Cleaners take out a robot's brush roller from the side to cut off hair, so the cap that holds its free end must come away by hand. Datum is the roller's axis and the outer face of the 3 mm steel cheek. The cheek's opening is 104 mm wide, round above the axis and open below; the deck ends 37 mm below the axis. Threaded M5 holes lie 72 mm behind and 8 mm above the axis, and 37 mm ahead and 52 mm above. The cap carries a bearing housing whose 58 mm flange must lie level with the cheek's inner face. It has three M4 threads and two 4 mm dowels, by turns and in steps of 60 degrees, on a 47 mm circle, and its shaft's end needs a 22 mm hole. The roller loads it with about 25 N. A rubber skirt is bonded outside, low down. Dusty air; 2,000 a year.

With only 25 N to carry, plastic will do, and a moulding combines plate, seat, centring and grip. The cap is ABS, 3 mm thick.

- The plate lies on the cheek, 58 mm in radius, with two arms out to the M5 holes. Thumb screws hold it, so no tool is needed.
- A ring section of 51.85 mm radius enters the opening's 52 mm round top. It sets the roller's axis fore and aft and keeps it from rising, closer than the clearance holes for the screws could. Below, the opening gives no hold, so the cap can drop by the screws' play of 0.25 mm, which is harmless to a brush.
- The middle is dished inward by 3 mm, so the bearing flange seats level with the cheek's inner face while the wall stays even.
- Dowel holes of 4.05 mm locate the housing, and 4.5 mm holes pass its screws.
- A grip rib 50 mm long stands 17 mm out from the plate.
- The lower edge is cut off level with the deck's foot, and the flat outside the dish takes the skirt.

The model, in FreeCAD:

```python
"""End cap. x points outward, y to the rear and z up; the roller's axis lies at y = -15, z = 50, and the cheek's outer face at x = 205."""

import math
import FreeCAD as App
import Part
from FreeCAD import Vector

WALL = 3
PLATE_T = 3
CLEAR = {3: 3.4, 4: 4.5, 5: 5.5, 6: 6.6, 8: 9}
ROLLER_Y = -15
ROLLER_D = 100
ROLLER_Z = ROLLER_D / 2
DECK_HALF = 202
DECK_FOOT = 13
CHEEK_X = DECK_HALF + PLATE_T
HOUSING_PCD = 47
DOWEL_HOLE = 4.05
MOTOR_LEAN = 28
CAP_SCREWS, CAP_R, CAP_DISH, SHAFT_HOLE = ((57, 58), (-52, 102)), 58, 57, 22


def sin(angle):
    return math.sin(math.radians(angle))


def cos(angle):
    return math.cos(math.radians(angle))


def tan(angle):
    return math.tan(math.radians(angle))


def slab(x, y, z):
    """A box between pairs of coordinates."""
    return Part.makeBox(*(abs(b - a) for a, b in (x, y, z)), Vector(min(x), min(y), min(z)))


def rod(point, way, d, length):
    return Part.makeCylinder(d / 2, length, Vector(*point), way)


def taper(point, way, d, length, angle=1):
    """A drafted boss, well or cored hole, d across at the point."""
    return Part.makeCone(d / 2, d / 2 + length * tan(angle), length, Vector(*point), way)


def circle(at, r, angles):
    return [(at[0] + r * cos(angle), at[1] + r * sin(angle)) for angle in angles]


def rounded(x, width, height, radius, at=(0, 0)):
    """A rectangular wire with round corners, square to the x axis."""
    u, v = at
    arcs = []
    for i, j, start in ((1, 1, 0), (-1, 1, 90), (-1, -1, 180), (1, -1, 270)):
        centre = (u + i * (width / 2 - radius), v + j * (height / 2 - radius))
        points = circle(centre, radius, (start, start + 45, start + 90))
        arcs.append(Part.Arc(*[Vector(x, y, z) for y, z in points]))
    edges = []
    for arc, following in zip(arcs, arcs[1:] + arcs[:1]):
        edges.append(arc.toShape())
        edges.append(Part.LineSegment(arc.EndPoint, following.StartPoint).toShape())
    return Part.Wire(edges)


def lug(start, end, width, length):
    """A bar from start to end, with a round end, drawn out from the cheek."""
    a, b = Vector(CHEEK_X, *start), Vector(CHEEK_X, *end)
    along = (b - a).normalize() * (width / 2)
    across = X.cross(along)
    edges = [
        Part.LineSegment(a - across, b - across).toShape(),
        Part.Arc(b - across, b + along, b + across).toShape(),
        Part.LineSegment(b + across, a + across).toShape(),
        Part.LineSegment(a + across, a - across).toShape(),
    ]
    return Part.Face(Part.Wire(edges)).extrude(X * length)


X = Vector(1, 0, 0)
ROLLER = (ROLLER_Y, ROLLER_Z)
BELT_ANGLE = 90 + MOTOR_LEAN  # leans 28 degrees forward of upright, and the housing's holes are set out from it
HOUSING_SCREWS = circle(ROLLER, HOUSING_PCD / 2, [BELT_ANGLE - angle for angle in (60, 180, 300)])
HOUSING_DOWELS = circle(ROLLER, HOUSING_PCD / 2, [BELT_ANGLE - angle for angle in (120, 240)])


def end_cap_outside():
    outside = slab((100, CHEEK_X + WALL), (-150, 150), (-50, 200))
    by = 20 * tan(1)
    at = (ROLLER_Y + 38, ROLLER_Z + 11)
    grip = Part.makeLoft([
        rounded(CHEEK_X + 20, 3, 50, 1.4, at),
        rounded(CHEEK_X, 3 + 2 * by, 50 + 2 * by, 1.4 + by, at),
    ], True, True)  # the grip
    outside = outside.fuse(grip).removeSplitter()
    return outside.cut(taper((CHEEK_X, *ROLLER), X, CAP_DISH, 30, 1.5))


def end_cap_wall():
    wall = rod((CHEEK_X, *ROLLER), X, 2 * CAP_R, 30)
    wall = wall.multiFuse([lug(ROLLER, screw, 20, 30) for screw in CAP_SCREWS]).removeSplitter()
    wall = wall.cut(slab((CHEEK_X - 1, CHEEK_X + 31), (-100, 100), (-20, DECK_FOOT)))
    for screw in CAP_SCREWS:
        wall = wall.cut(rod((CHEEK_X - 1, *screw), X, CLEAR[5], 32))

    seat = taper((DECK_HALF, *ROLLER), X, CAP_DISH + 2 * WALL, PLATE_T, 1.5)  # the bearing housing's seat
    wall = wall.fuse(seat).removeSplitter()
    for points, d in (([ROLLER], SHAFT_HOLE), (HOUSING_SCREWS, CLEAR[4]), (HOUSING_DOWELS, DOWEL_HOLE)):
        for point in points:
            wall = wall.cut(rod((DECK_HALF - 1, *point), X, d, 41))

    # the pilot that fits the round top of the cheek's opening
    pilot = rod((DECK_HALF, *ROLLER), X, ROLLER_D + 2 * 1.85, PLATE_T)
    pilot = pilot.cut(rod((DECK_HALF - 1, *ROLLER), X, ROLLER_D - 2 * 0.3, PLATE_T + 2))
    pilot = pilot.cut(slab((DECK_HALF - 1, CHEEK_X + 1), (-100, 100), (-20, 35)))
    return wall.fuse(pilot).removeSplitter()


wall = end_cap_wall()
outside = end_cap_outside()

result = wall.common(outside).removeSplitter()
Part.show(result)
```
